The rear end of a 60 mm servo motor needs a shield, 5,000 a year, that holds the rotor's rear bearing, the encoder board and the protective earth. With z = 0 on the rear cap's face and +z into the motor, the frame starts at z = 11 with a 53 mm bore and sends M3 tie screws in at (16.3, 26.4) and its three quarter-turns; the cap has a 50.3 mm recess 2.8 mm deep and M3 screws at (26.4, 16.3) and its quarter-turns; both are 60 mm square with corners cut back to 19.5 mm. A 28 x 8 mm bearing lies at z = 5.4 to 13.4 on a 1.4 mm wave washer of 40 N, a 10 mm magnet hub turns on the axis from z = 4.5 to -7, the board's near face is at z = -9.5 with M2.5 screws on a 16 mm radius at 90°, 210° and 330°, and an earth terminal with its washer and M3 screw sits on z = 7, 21 mm out at 180°.

Posts, bosses, thin walls and a notched outline in one piece, 5,000 times a year, suit die casting in A380. Fits, threads and the earth seat are machined afterwards. The frame's spigot and the bearing seat are turned in one chucking, so the rotor runs true to the stator.

The casting is cored out to a 3.5 mm floor, with a boss about 34 mm across round the bearing. The seat's floor at z = 4 carries the wave washer, and a 14 mm hole there clears the magnet hub by 2 mm. A low ring on the other side centres the cap.

Three tapered posts bring the board to z = -9.5. They end 6 mm across, enough for M2.5 threads 7.5 mm deep. The earth boss gets a milled seat. That seat and the shoulder against the frame are masked from the paint, so that the earth screw and the tie screws connect bare metal.

CAD program (CadQuery, mm):

```python
"""Rear shield. z = 0 bears on the cap; three posts below carry the encoder board."""

import math
import cadquery as cq

FIT = 0.02  # play of a spigot or slip fit, off the shaft
EDGE = 0.4  # lead-in chamfer
DRAFT, CORE_DRAFT, STOCK, CAST_FILLET = 1.5, 3, 0.5, 0.6  # castings and mouldings: degrees outside and inside, machining stock, inside corners
M2_5_D, M2_5_PITCH, M2_5_DRILL = 2.5, 0.45, 2.05
M3_D = 3
TAP_LEAD = 4  # pitches drilled past a blind thread
B6001_OUTSIDE = 28
SQUARE, CORNER_D = 60, 80
REAR_SHIELD_T = 11
FRAME_REAR_D = 53
SHIELD_ROOM_D, SHIELD_SPIGOT_L = 50, 2.5
NOTCH, NOTCH_R, NOTCH_EDGE_R = 19.5, 5, 1  # the corners are free for the M5 screws that enter the motor's front flange from behind, and for their key
TIE_SPOT = (16.3, 26.4)
REAR_BOSS_D, REAR_FLOOR, REAR_SEAT, REAR_HOLE_D = 34, 3.5, 4, 14
CAP_SPIGOT_BORE, CAP_SPIGOT_OUTSIDE, CAP_SPIGOT_WIDTH = 47, 50, 2.5
EARTH_R = 21
EARTH_ANGLE = 180
EARTH_BOSS_D = 9
EARTH_BOSS_H = 7
EARTH_SEAT_W, EARTH_SEAT_RUN = 6.5, 3  # milled, and left bare of paint
BOARD_POST_R, BOARD_POST_D, BOARD_POST_H, BOARD_THREAD = 16, 6, 9.5, 7.5


def polar(r, angle):
    return (r * math.cos(math.radians(angle)), r * math.sin(math.radians(angle)))


def circle_of(d, count, start=0):
    return [polar(d / 2, start + 360 * k / count) for k in range(count)]


def pinwheel(x, y):
    return [(x, y), (-y, x), (-x, -y), (y, -x)]


TIE_SPOTS, CAP_SPOTS = pinwheel(*TIE_SPOT), pinwheel(*TIE_SPOT[::-1])
BOARD_SPOTS = circle_of(2 * BOARD_POST_R, 3, 90)
EARTH_SPOT = polar(EARTH_R, EARTH_ANGLE)
EARTH_SEAT = (EARTH_SPOT[0], EARTH_SPOT[1] - EARTH_SEAT_RUN / 2)
REAR_TOP, REAR_PARTING = REAR_SHIELD_T + SHIELD_SPIGOT_L, REAR_SHIELD_T + STOCK


def motor_outline(z):
    """The square with its four corners notched, drawn in by the draft below the parting plane."""
    inset = (REAR_PARTING - z) * math.tan(math.radians(DRAFT))
    side, notch = SQUARE / 2 - inset, NOTCH - inset
    notch_r, edge_r = NOTCH_R + inset, NOTCH_EDGE_R - inset
    corner = [
        (side, notch - edge_r),
        (side - edge_r, notch),
        (notch + notch_r, notch),
        (notch, notch + notch_r),
        (notch, side - edge_r),
        (notch - edge_r, side),
    ]
    outline = cq.Workplane(origin=(0, 0, z)).moveTo(side, edge_r - notch)
    for a, b, c, d, e, f in zip(*[pinwheel(*point) for point in corner]):
        outline = (
            outline.lineTo(*a).tangentArcPoint(b, relative=False)
            .lineTo(*c).tangentArcPoint(d, relative=False)
            .lineTo(*e).tangentArcPoint(f, relative=False)
        )
    return outline.close().val()


def round_corners(part, z, keep=lambda edge: True):
    """Fillets the edges where a casting's walls stand on its floor at z."""
    floor = part.faces("|Z").filter(lambda face: abs(face.Center().z - z) < FIT)
    return floor.edges().filter(keep).fillet(CAST_FILLET)


def drafted_round(d, z, height, draft, spot=(0, 0)):
    """A boss or cored hole of diameter d at z, which narrows over its height (negative: downward)."""
    end = d - 2 * abs(height) * math.tan(math.radians(draft))
    (low, low_d), (high, high_d) = sorted([(z, d), (z + height, end)])
    return cq.Solid.makeCone(low_d / 2, high_d / 2, high - low, cq.Vector(*spot, low))


def rear_shield_casting():
    casting = (
        cq.Workplane(obj=cq.Solid.makeLoft([motor_outline(0), motor_outline(REAR_PARTING)], True))
        .union(drafted_round(FRAME_REAR_D + 2.5 * STOCK, REAR_PARTING, SHIELD_SPIGOT_L, DRAFT))
        .cut(drafted_round(SHIELD_ROOM_D, REAR_TOP + STOCK, REAR_FLOOR - REAR_TOP - STOCK, CORE_DRAFT))
        .union(drafted_round(REAR_BOSS_D + STOCK, REAR_FLOOR, REAR_TOP + STOCK - REAR_FLOOR, CORE_DRAFT))
        .union(drafted_round(EARTH_BOSS_D, REAR_FLOOR, EARTH_BOSS_H + STOCK - REAR_FLOOR, CORE_DRAFT, EARTH_SPOT))
        .union(drafted_round(CAP_SPIGOT_OUTSIDE, 0, -CAP_SPIGOT_WIDTH, CORE_DRAFT))
        .cut(drafted_round(CAP_SPIGOT_BORE, -CAP_SPIGOT_WIDTH, CAP_SPIGOT_WIDTH, CORE_DRAFT))
    )
    for spot in BOARD_SPOTS:
        casting = casting.union(drafted_round(BOARD_POST_D + 2 * STOCK, 0, -BOARD_POST_H, CORE_DRAFT, spot))
    casting = round_corners(casting, REAR_FLOOR)
    return round_corners(casting, 0, lambda edge: edge.startPoint().Length < CAP_SPIGOT_OUTSIDE / 2 - STOCK)


# half section of the turned faces: outside upward, then the bore downward
BELOW = -BOARD_POST_H - 1
SPIGOT_R, SEAT_R, HOLE_R = (FRAME_REAR_D - FIT) / 2, B6001_OUTSIDE / 2, REAR_HOLE_D / 2
turned = (
    cq.Workplane("XZ")
    .polyline([
        (CORNER_D / 2, BELOW),
        (CORNER_D / 2, REAR_SHIELD_T),
        (SPIGOT_R, REAR_SHIELD_T),
        (SPIGOT_R, REAR_TOP - EDGE),
        (SPIGOT_R - EDGE, REAR_TOP),
        (SEAT_R + EDGE, REAR_TOP),
        (SEAT_R, REAR_TOP - EDGE),
        (SEAT_R, REAR_SEAT),
        (HOLE_R + EDGE, REAR_SEAT),
        (HOLE_R, REAR_SEAT - EDGE),
        (HOLE_R, BELOW),
    ])
    .close()
    .revolve(360, (0, 0), (0, 1))
)

earth_seat = (
    cq.Workplane(origin=(0, 0, EARTH_BOSS_H))
    .center(*EARTH_SEAT)
    .slot2D(EARTH_SEAT_RUN + EARTH_SEAT_W, EARTH_SEAT_W, 90)
    .extrude(2 * STOCK)
)
screw_holes = (
    cq.Workplane(origin=(0, 0, BELOW))
    .pushPoints([*TIE_SPOTS, *CAP_SPOTS, EARTH_SPOT])
    .circle(M3_D / 2)
    .extrude(REAR_TOP + 1 - BELOW)
)
board_holes = cq.Workplane(origin=(0, 0, -BOARD_POST_H)).pushPoints(BOARD_SPOTS)
board_threads = board_holes.circle(M2_5_D / 2).extrude(BOARD_THREAD)
board_drills = board_holes.circle(M2_5_DRILL / 2).extrude(BOARD_THREAD + TAP_LEAD * M2_5_PITCH, combine=False)

result = (
    rear_shield_casting()
    .intersect(turned)
    .cut(earth_seat)
    .cut(screw_holes)
    .cut(board_threads)
    .cut(board_drills)
)
```
